A lifting mast stands on two crossbars between the main tubes of a robot's frame. Design the crossbar.

Datum is the middle of its top face, which is level with the tubes' tops. The tubes are steel, 40 × 40 × 3, with inner faces at x = ±180 mm. The mast's 10 mm foot plate lies on top and reaches to x = ±185. It has 11 mm holes for M10 x 25 screws at x = ±25 and ±160, and is located by a 10 × 20 mm dowel at x = -130, half of it in the bar.

The mast loads each bar with up to 2.7 kN, up or down, shared between x = ±80. A wheel spring's guide post, 24 mm in diameter, joins the underside at x = 124 and pushes up with at most 900 N. Cables pass 53 mm below the top face. Yearly need: 80.

This is a short beam with threads in it, so solid flat bar does the whole job: S235, 40 × 20 mm, sawn to 360 mm to fit between the tubes and welded to them. The foot plate reaches 5 mm past each end of the bar, so the welds on top are ground flush. Taken as simply supported, 1.35 kN at 100 mm from each end gives 135 N m. Near the middle the spring post adds 29 N m. On the 2,000 mm³ left at a screw hole, the sum gives 82 MPa.

The 20 mm thickness also gives thread. An M10 x 25 screw through the 10 mm foot engages 15 mm, with no nut to hold from below. The four M10 holes go right through. The dowel hole is reamed 14 mm deep, 4 more than the dowel needs. Holes and threads are made after the frame is welded, so weld distortion doesn't move them. The underside stays flat for the spring post, and 33 mm above the cables.

The part in CadQuery (millimetres):

```python
"""Mast seat."""

import cadquery as cq

TUBE = 40
BEAM_X = 200
BAY_W = 2 * BEAM_X - TUBE
SEAT_T = 20
SEAT_HOLES = (-160, -25, 25, 160)
SEAT_DOWEL_X = 130
SEAT_DOWEL_D = 10
DOWEL_L = 20

seat = (
    cq.Workplane("XY")
    .rect(BAY_W, TUBE)
    .extrude(-SEAT_T)
    .pushPoints([(x, 0) for x in SEAT_HOLES])
    .circle(10 / 2)
    .cutBlind(-SEAT_T)
    .pushPoints([(-SEAT_DOWEL_X, 0)])
    .circle(SEAT_DOWEL_D / 2)
    .cutBlind(-(DOWEL_L / 2 + 4))  # reamed for a dowel
)

result = seat
```
